Joins the screwed-on nose of a pipette controller to its air hose, inside a split housing. Datum: where the hose's axis crosses the nose's axis.
- Housing: a 3.3 mm socket on each side, opening 9.0 mm from the nose's axis, with the wall at 13.5. The floor is 15.2 mm below the datum, 1.8 mm thick, with a 14.4 mm hole. The roof is about 3 mm above.
- Collar: a male thread 14 x 1.25 comes up through the hole, 4.5 mm past the floor, tightened by hand to about 0.25 N m.
- Rubber sleeve: 9.6 mm outside, its free top 1.2 mm below the datum. It has a sealing lip of 3.2 mm bore 2.3 to 3.3 mm below the datum, and a 4.2 mm throat under that. It must come away downward with the nose.
- Hose: 2.5 mm bore, leaving rearward.
- 30 kPa either way; 20,000 a year.

Tightening the collar pulls the port down, so its body ends 0.1 mm above the floor and the two clamp the housing's wall between them. The body is 17.8 mm across and tapers slightly, which leaves 1.7 mm of wall outside the 14 mm thread. Pins of 3 mm on both sides drop into the sockets as the housing closes, and keep the port from turning with the collar.

Inside, a spigot hangs from the ceiling, 4.0 mm at its root and 3.2 at its tip. The sleeve's lip slides over the tip without catching and is stretched by nearly a quarter where it seals. The port's sides clear the sleeve, so it pulls off easily. The ceiling, 1.5 mm below the datum, also presses the sleeve's top by 0.3 mm.

The air turns into a bore that widens from 1.3 mm there to 1.6 at its mouth, and goes out through a barb with a 3.25 mm crest, 1.3 times the hose's bore. Acetal gives smooth threads. The mould parts through barb and pins, and the thread's core unscrews.

The model, in OpenSCAD:

```openscad
// Nose port.

$fn = 96;

eps = 0.01;
DRAFT = 0.6;  // degrees, on ribs, bosses and small mouldings
SLOPE = tan(DRAFT);
WALL = 1.8;
PAD_Y = -26;
PIN_D = 3;
NIPPLE_L = 5;
NIPPLE_TIP = 2.8;
NIPPLE_BORE = 1.6;
PIPE_R = 1.8;
NOSE_BARB = [3, 3.25];  // shank, crest
PORT_THREAD = 14;
THREAD_L = 4.5;
PORT_D = 17.8;
PORT_Y = -9;
FLOOR_Y = PAD_Y + WALL;

depth = PORT_Y - FLOOR_Y - 0.1;
thread = THREAD_L + 0.5 - depth;

// A round pin along z that narrows from start to end.
module peg(d, start, end) {
    length = abs(end - start);
    translate([0, 0, start])
        mirror([0, 0, end < start ? 1 : 0])
            cylinder(h = length, r1 = d / 2, r2 = d / 2 - SLOPE * length);
}

// A body of revolution about z, from [radius, z] corners.
module turned(points) {
    rotate_extrude() polygon(points);
}

// It points along z.
module nipple(shank, crest) {
    neck = NIPPLE_L - 1.8;
    turned([
        [0, -0.5], [shank / 2, -0.5], [shank / 2, neck],
        [crest / 2, neck], [NIPPLE_TIP / 2, NIPPLE_L], [0, NIPPLE_L]
    ]);
}

// A nipple's bore, down to a depth behind its root.
module air_way(depth) {
    peg(NIPPLE_BORE, NIPPLE_L + eps, -depth);
}

// Places a nipple on the port's side, pointing along x.
module port_nipple() {
    translate([PORT_D / 2, 0, 0]) rotate([0, 90, 0]) children();
}

difference() {
    union() {
        peg(PORT_D, 0, -depth);
        rotate([90, 0, 0])
            cylinder(h = PORT_D + 7, r = PIN_D / 2, center = true);
        translate([0, 0, -eps])
            cylinder(h = PIPE_R + eps, r = 3);
        port_nipple() {
            translate([0, 0, -PORT_D / 2])
                cylinder(h = PORT_D / 2, r = PIPE_R);
            nipple(NOSE_BARB[0], NOSE_BARB[1]);
        }
    }
    turned([
        [0, -depth - eps], [PORT_THREAD / 2, -depth - eps],
        [PORT_THREAD / 2, thread], [PORT_THREAD / 2 - 0.8, thread],
        [PORT_THREAD / 2 - 1, -1.5], [2, -1.5], [1.9, -5.7],
        [1.6, -6.5], [1, -6.5], [0.9, 1], [0, 1]
    ]);
    port_nipple() air_way(PORT_D / 2);
}
```
